- Holds a rubber lip under the dirt basket of a pool robot, so that no dirty water slips past the inlet. 30,000 a year.
- Datum: the bottom of a shallow seat in the basket's underside, at the inlet's centre; z up (mm).
- Basket: polypropylene. The seat is 162.3 x 44.3, 0.5 deep, with corners of 10. Inside it opens the basket's own inlet, 147.3 x 29.3 at the seat.
- Seal: a flat silicone sheet, 158 x 40 x 1.5, corners of 8, with an opening of 144.4 x 26.4. It lies against the seat and has to be tight all round.
- A fixed chimney, 145.2 x 27.2, comes up through the seal each time the basket is put in. The lip must be free to bend.
- The chassis's floor is at z −9.5, and behind y −14.5 at z −6.5.
- The basket is rinsed and knocked out by hand, often.

Polypropylene hardly takes glue, but it welds to itself. So the frame is PP too, moulded, and welded into the seat: no screws to lose, and no gap for dirt. The rim that meets the seat is 1.85 mm wide. Left flat, it would have nothing on it to melt first, and an ultrasonic weld would take only in patches. So a pointed ridge runs all round it, 0.5 mm wide and 0.4 mm high. Its melt spreads to a film of about 0.05 mm.

The pocket is 1.15 mm deep. With the film, that leaves 1.2 mm for the 1.5 mm sheet, and squeezes it by a fifth all round. Before the weld the sheet stands 0.35 mm out of the pocket, so the ridge still meets the seat first. The pocket is 0.3 mm larger than the sheet, so it drops in flat.

The opening is 148.8 x 30.8 mm at the top. It leaves 2.2 mm of the seal free as a lip, and clears the chimney by about 1.8 mm a side. Above the lip, the basket backs the outer 0.75 mm, so 1.45 mm is free to bend upward. The chimney is 0.8 mm larger than the seal's opening each way, so the lip stretches over it. About 4.6 mm of the sheet stays clamped.

Below the pocket the frame is 1.65 mm thick, 2.8 mm in all without the ridge. It ends well above the chassis's floor, and pocket and opening share one core.

The part in build123d (millimetres):

```python
"""Seal frame. Welded into its seat under the basket, which is z = 0. It squeezes the inlet's seal all round, by a fifth."""

import math
from build123d import *

DRAFT = 0.6
X, Y, Z = Vector(1, 0, 0), Vector(0, 1, 0), Vector(0, 0, 1)
INLET_L = 140
INLET_W = 22
WIPER = (158, 40, 1.5)
WIPER_FRAME = (162, 44, 2.8)
RIDGE_W, RIDGE_H, RIDGE_TIP = 0.5, 0.4, 0.02  # melts first when the frame is welded; its point is that blunt
FILM = 0.05  # what the ridge's melt leaves between rim and seat


def span(middle, size):
    return middle - size / 2, middle + size / 2


def pad(us, vs, root, tip, r=0, way=Z, draft=DRAFT):
    """A block with draft, us by vs at its root, that narrows to its tip. Along Z, us and vs are x and y; along X, y and z; along Y, x and z."""
    u, v = (Y, Z) if way == X else (X, Z) if way == Y else (X, Y)
    plane = Plane(u * (sum(us) / 2) + v * (sum(vs) / 2) + way * root, x_dir=u, z_dir=way * math.copysign(1, tip - root))
    face = Face.make_rect(abs(us[1] - us[0]), abs(vs[1] - vs[0]), plane)
    block = Solid.extrude(face.fillet_2d(r, face.vertices()) if r else face, way * (tip - root))
    return block.draft([f for f in block.faces() if abs(f.normal_at().dot(way)) < 0.5], plane, draft)


def wiper_opening():
    return INLET_L + 4.4, INLET_W + 4.4


def weld_ridge():
    """A pointed ridge along the middle of the rim: a block that narrows upward, less a smaller one that narrows downward. Their sides don't meet."""
    middle = [(outside + sheet + 0.3) / 2 for outside, sheet in zip(WIPER_FRAME[:2], WIPER[:2])]
    outer, inner = [span(0, size + RIDGE_W) for size in middle], [span(0, size - RIDGE_TIP) for size in middle]
    slope = math.degrees(math.atan((RIDGE_W - RIDGE_TIP) / 2 / RIDGE_H))
    return pad(*outer, 0, RIDGE_H, 9 + RIDGE_W / 2, draft=slope) - pad(*inner, RIDGE_H, 0, 9 - RIDGE_TIP / 2, draft=slope)


with BuildPart() as frame:
    add(pad(span(0, WIPER_FRAME[0]), span(0, WIPER_FRAME[1]), 0, -WIPER_FRAME[2], 10))
    add(pad(span(0, WIPER[0] + 0.3), span(0, WIPER[1] + 0.3), 0, FILM - 0.8 * WIPER[2], 8), mode=Mode.SUBTRACT)
    add(pad(*(span(0, size + 4.4) for size in wiper_opening()), 0, -WIPER_FRAME[2], 7.5), mode=Mode.SUBTRACT)
    add(weld_ridge())

result = frame.part
```
